Five times a year we need the rail that holds down the outer edge of a buoyancy pack on an underwater vehicle. It runs lengthwise between two cross members, with nothing supporting it in between.

Take the front cross member's centreline as datum; the rear one lies at 915 mm. Each carries a square stub sleeve, 26 mm inside, that begins 15 mm from its centreline, with an upright M6 bolt 45 mm from it.

Upright M8 tie rods hold the floats on top. Those at 180 and 840 mm end in a nut directly under the rail. Those at 441 and 602 mm go on through another float below the rail and end under that.

In the water the floats pull the rail upward with 200 N in all, spread along it. Expect seawater and knocks during launching.

A spread load of 200 N on a free span of 915 mm bends the rail with 200 × 0.915 / 8 = 23 N m. Square tube of 25 × 25 × 2 mm fits the sleeves and has a section modulus of 1,308 mm³. The stress is 17 MPa away from the holes, which leaves plenty for the holes and for knocks.

It is 6063-T6, sawn to 883 mm so that each end stays 1 mm clear inside its joint, then drilled and powder coated.

The tie rods get two kinds of hole. At 180 and 840 mm a nut tightens against the tube itself. There the lower wall is opened to 12.3 mm for a steel sleeve, which carries the clamping to the upper wall. At 441 and 602 mm the rail is only held between two floats. Foam presses on it softly, so plain 9 mm holes do. The M6 bolts at the ends have sleeves too, entered from above.

The model, in CadQuery:

```python
"""Right outer rail. It runs aft along x from its front end, which lies 16 mm behind the front cross member's centreline; z is up. The places listed below count from 25 mm ahead of that centreline."""

import cadquery as cq

CLEAR = {6: 6.6, 8: 9}
TUBE, SLEEVE, WALL = 25, 30, 2
FRONT_Y = 25
REAR_Y = 940
STUB_BOLT = 30
CRUSH_D = {6: 10, 8: 12}  # by thread: sleeves that keep a tightened bolt from squeezing a tube
STUB_REACH = SLEEVE / 2 + STUB_BOLT
RIGHT_BOLTS = (205, 466, 627, 865)
SIDE_FLOAT_Y = (400, 665)


def tube(size, length, *rows, plain=(), start=0):
    """Square tube. A row is (places, side, thread): bolt holes, opened on that side to take a crush sleeve. Plain holes are upright and pass M8."""
    inner = size - 2 * WALL
    part = cq.Workplane("YZ").rect(size, size).rect(inner, inner).extrude(length)
    for places, side, bolt in rows:
        points = [(x - start, 0) for x in places]
        bores = cq.Workplane("XY").pushPoints(points).circle(CLEAR[bolt] / 2).extrude(size, both=True)
        mouths = cq.Workplane("XY").pushPoints(points).circle((CRUSH_D[bolt] + 0.3) / 2).extrude(side * size)
        part = part.cut(bores).cut(mouths)
    if plain:
        points = [(x - start, 0) for x in plain]
        part = part.cut(cq.Workplane("XY").pushPoints(points).circle(CLEAR[8] / 2).extrude(size, both=True))
    return part


LONG_START, LONG_END = FRONT_Y + SLEEVE / 2 + 1, REAR_Y - SLEEVE / 2 - 1
SIDE_BOLTS = [y for y in RIGHT_BOLTS if SIDE_FLOAT_Y[0] < y < SIDE_FLOAT_Y[1]]  # these go on through the side float
RAIL_BOLTS = [y for y in RIGHT_BOLTS if y not in SIDE_BOLTS]

ends = [FRONT_Y + STUB_REACH, REAR_Y - STUB_REACH]
result = tube(
    TUBE,
    LONG_END - LONG_START,
    (ends, 1, 6),
    (RAIL_BOLTS, -1, 8),
    plain=SIDE_BOLTS,
    start=LONG_START,
)
```
